On top of a wafer dryer's round bowl sits a plastic housing that blows ionised nitrogen in. This part gives the housing a flat, tight seat on the curved wall.

- Datum: the bowl's axis and the front of its face plate.
- Bowl wall: 316L, 182.9 mm outside radius, 1.9 mm thick. Its opening is 120 mm long and 44 mm wide with round ends, centred on top, 165 mm back.
- Housing: its flat underside, 76 x 160 mm, lies 193 mm above the axis. An O-ring runs between 2.8 and 6.2 mm outside the opening's edge.
- Eight M4 screws hold it, in two rows 66 mm apart and at 44 mm pitch, centred on the opening. They reach 5.2 mm below the housing.
- Keep within 45 mm of the centre plane, between a heating blanket and a gas manifold.
- No leak may form along a screw. Deionised water and nitrogen to 70 °C pass on to the wafers.
- Quantity: 150 a year.

The wall is curved, and at 1.9 mm it would hold less than three turns of an M4 thread. So I weld on a frame, milled from 316L bar to match the wall.

Its underside is hollowed to 182.9 mm radius and sits on the bowl all round. The top is flat, 76.2 x 160 mm like the housing. A round-ended way of 120 x 44 mm continues the wall's opening. It leaves 16 mm of seat at each side and 20 mm at the ends, enough for the O-ring with the screws outside it.

The frame is 10 mm thick on the centre line and 13 mm at the screws. There the holes are drilled 9.1 mm deep and threaded for 7 mm. Being blind, they open no path into the bowl.

The heat of welding can warp the top, so I leave it 1 mm high and mill it flat afterwards, 193 mm above the bowl's axis. Only then are the holes drilled and tapped, so the heat cannot pull the pattern out of place. The frame is then electropolished with the bowl.

The part in OpenSCAD (millimetres):

```openscad
// Ioniser flange. Welded round the shell's opening, it gives the housing a flat seat and blind threads in steel.
// The origin lies on the bowl's axis, at the front of its face plate; y points up to the housing and z forward, out of the bowl.

$fn = 96;
eps = 0.01;

GAUGE_14 = 1.9;
PLATE_5_8 = 15.88;
PITCH = 0.7;  // M4

BOWL_R = 181;
BOWL_L = 290;
BOWL_OUT = BOWL_R + GAUGE_14;
ION_Z = -165;
ION_L = 120;
ION_W = 44;
ION_RIM = 20;
ION_TOP = 212;
// housing and flange
ION_BODY_W = 76.2;
ION_BODY_L = ION_L + 2 * ION_RIM;
ION_SEAT = ION_TOP - 19.05;
ION_SCREWS = [for (x = [-33, 33], z = [-66 : 44 : 66]) [x, ION_Z + z]];

// Hole from the seat down into the flange.
module drill(d, depth) {
    translate([0, eps, 0])
        rotate([90, 0, 0])
            cylinder(d = d, h = depth + eps);
}

// Blind tapped holes, drilled three pitches deeper than the thread.
module tap(d, pitch, depth) {
    drill(d, depth);
    drill(d - pitch, depth + 3 * pitch);
}

module ion_slot() {
    hull()
        for (side = [-1, 1])
            translate([0, ION_Z + side * (ION_L - ION_W) / 2])
                circle(d = ION_W);
}

module flange() {
    difference() {
        translate([-ION_BODY_W / 2, ION_SEAT - PLATE_5_8, ION_Z - ION_BODY_L / 2])
            cube([ION_BODY_W, PLATE_5_8, ION_BODY_L]);

        translate([0, 0, -BOWL_L])
            cylinder(r = BOWL_OUT, h = BOWL_L, $fn = 720);

        translate([0, ION_SEAT + eps, 0])
            rotate([90, 0, 0])
                linear_extrude(PLATE_5_8 + 2 * eps)
                    ion_slot();

        for (p = ION_SCREWS)
            translate([p[0], ION_SEAT, p[1]])
                tap(4, PITCH, 7);
    }
}

flange();
```
